Tools bolt to this last piece of a robot's wrist, and a force sensor behind it must feel everything they do. The tool face is the datum.

- Tool side to ISO 9409-1-50-4-M6: spigot Ø63 h8, recess Ø31.5 H7, four M6 threads on Ø50 mm from 45°, and a Ø6 H7 dowel hole on the same circle at 180°. The pin comes with the tool and reaches in 5.7 mm.
- Sensor: its flat front, Ø80 mm, lies 11 mm behind the face. It has eight M3 threads, 7 mm deep, on Ø73 mm from 22.5°.
- A fixed sleeve of 84 mm bore surrounds the sensor and ends 7.5 mm behind the face. Touching it would falsify the reading.
- The tool must come off without disturbing the sensor's screws.
- Peak moment 65 Nm; 500 a year.

The standard fixes the front and the sensor fixes the back, 11 mm apart. What remains is to join them without touching the sleeve.

The piece is turned from aluminium. Behind the 63 mm spigot, which stands 6.5 mm high, a rim of Ø83 mm and 4.5 mm thickness reaches the sensor's screws and stays 0.5 mm clear of the sleeve all round.

Eight countersunk M3 screws go in from the front, outside the spigot. Their heads lie flush in the rim, under the tool's edge, so the tool comes off first and the screws stay tight. At 65 Nm the most loaded one takes 4 x 65,000 / (8 x 73) = 445 N, or 88 MPa.

The recess is 6 mm deep and leaves a 5 mm floor. The M6 threads go right through the full 11 mm. The dowel hole is blind, reamed 6 mm deep. All holes are made from the face in one setting.

The part in CadQuery (millimetres):

```python
"""Tool flange."""

import cadquery as cq

CLEAR = {2: 2.4, 3: 3.4, 4: 4.5, 5: 5.5, 6: 6.6, 8: 9}
REAM_STOCK = 0.15
SUNK_HEAD = 2.24  # ISO 10642: head over thread diameter
ISO_FACE = dict(spigot=63, height=6.5, recess=31.5, pcd=50, dowel=6)  # ISO 9409-1-50-4-M6
SENSOR = dict(r=40, front=-11, front_screws=36.5)


def reamed(d, depth):
    """A blind dowel hole, with its drill 1 deeper."""
    core = round(d - REAM_STOCK, 1)
    return (
        cq.Workplane("XZ")
        .polyline([
            (0, 0),
            (d / 2, 0),
            (d / 2, -depth),
            (core / 2, -depth),
            (core / 2, -depth - 1),
            (0, -depth - 1 - 0.3 * core),
        ])
        .close()
        .revolve(360, (0, 0), (0, 1))
    )


f, rim = ISO_FACE, SENSOR["r"] + 1.5  # ISO 9409-1-50-4-M6
flange = (
    cq.Workplane("XY", origin=(0, 0, SENSOR["front"]))
    .circle(rim)
    .extrude(-f["height"] - SENSOR["front"])
    .faces("<Z").edges().chamfer(0.4)
    .faces(">Z").edges().chamfer(0.5)
    .faces(">Z").workplane()
    .circle(f["spigot"] / 2)
    .extrude(f["height"])
    .faces(">Z").workplane()
    .hole(f["recess"], 6)
    .faces(">Z").edges().chamfer(0.5)
)
flange = (
    flange.copyWorkplane(cq.Workplane("XY"))
    .polarArray(f["pcd"] / 2, 45, 360, 4)
    .hole(6)
)
flange = flange.cut(reamed(f["dowel"] + 0.01, 6).translate((-f["pcd"] / 2, 0, 0)))  # H7: the pin comes with the tool
flange = (
    flange.copyWorkplane(cq.Workplane("XY", origin=(0, 0, -f["height"])))
    .polarArray(SENSOR["front_screws"], 22.5, 360, 8)
    .cskHole(CLEAR[3], SUNK_HEAD * 3, 90)
)

result = flange
```
